One servo bends a robot's wrist by two cords: as its drum turns, one winds on and the other pays out. Please design the drum.

Datum is the face of the servo's horn. The horn is 20 mm across, with a 6 mm pilot standing 1.2 mm proud and four M3 threads, 4 mm deep, on a 14 mm circle. The cords are 1.2 mm thick and travel up to 9 mm each way. They leave toward guides 33 mm ahead of the axis and 1 to 3 mm above the datum. A fixed wall with a 23.2 mm bore surrounds part of the drum.

The servo stalls at 2.9 N m and runs warm. Each cord must be tightened or renewed separately from the drum's free face. The drum rides on a moving arm, so keep it light. We need 120 a year.

The wall leaves room for a 22.4 mm rim. The 0.4 mm gap is thinner than a cord, so no cord can climb out behind the wall. A 19 mm core puts the cord at a radius of 10.1 mm. At stall it pulls 2,900 / 10.1 = 287 N, and 9 mm of travel takes 51°.

Each cord has its own groove, 1.7 mm deep. The groove's roof slopes, so the drum prints in ASA with its horn face down and no supports. ASA is light and bears the servo's warmth.

A slanting 1.6 mm hole leads from each groove to the free face, where the cord is hitched under one of the horn screws. That lets each be set alone.

Four M3 screws pass through 3.1 mm holes, drilled in a jig, so their shanks carry the torque. Each takes 2,900 / (4 × 7) = 104 N, or about 5 MPa over the drum's 6.5 mm height.

CAD program (CadQuery, mm):

```python
"""Wrist drum. Each cord lies alone in its groove, under the rim. It comes up through a slanting hole, and is drawn taut and hitched under a screw of its own."""

import math
import cadquery as cq

TENDON_WAY = 1.6
HORN_HOLE = 3.1  # drilled in a jig: the horn screws drive by their shanks, not by friction
HORN_CIRCLE = 14
HORN_PILOT = 6
REELS = {"Knuckle spool": (11.4, 9.2), "Flexor spool": (13, 10.8), "Wrist drum": (22.4, 19)}
DRUM_H, DRUM_GROOVES = 6.5, (1.4, 4.35)  # a groove for each of a drum's two cords
DRUM_ROOT, DRUM_MOUTH = (-0.5, 0.35), (-0.8, 1.55)  # flanks of a groove, from the middle of its cord
DRUM_TAILS = (5.2, -6.6)  # where the two cords' holes come out on the drum's face


def rod(d, start, end):
    run = end - start
    return cq.Workplane(cq.Plane(origin=start, normal=run)).circle(d / 2).extrude(run.Length)


rim, core = (d / 2 for d in REELS["Wrist drum"])
groove = [(rim, DRUM_MOUTH[0]), (core, DRUM_ROOT[0]), (core, DRUM_ROOT[1]), (rim, DRUM_MOUTH[1])]
profile = [(0, 0), (rim, 0), *[(r, z + flank) for z in DRUM_GROOVES for r, flank in groove], (rim, DRUM_H), (0, DRUM_H)]

drum = (
    cq.Workplane("XZ")
    .polyline(profile).close()
    .revolve(360, (0, 0), (0, 1))
    .faces(">Z").workplane(origin=(0, 0, DRUM_H))
    .hole(HORN_PILOT + 0.2)
)

for z, tail in zip(DRUM_GROOVES, DRUM_TAILS):
    mouth, top = cq.Vector(math.copysign(core, tail), 0, z), cq.Vector(tail, 0, DRUM_H)
    past = (top - mouth).normalized() * (TENDON_WAY / 4)
    drum = drum.cut(rod(TENDON_WAY, mouth - past, top * 2 - mouth + past))

drum = (
    drum.faces(">Z").workplane(origin=(0, 0, DRUM_H))
    .polarArray(HORN_CIRCLE / 2, 45, 360, 4)
    .hole(HORN_HOLE)
)

result = drum
```
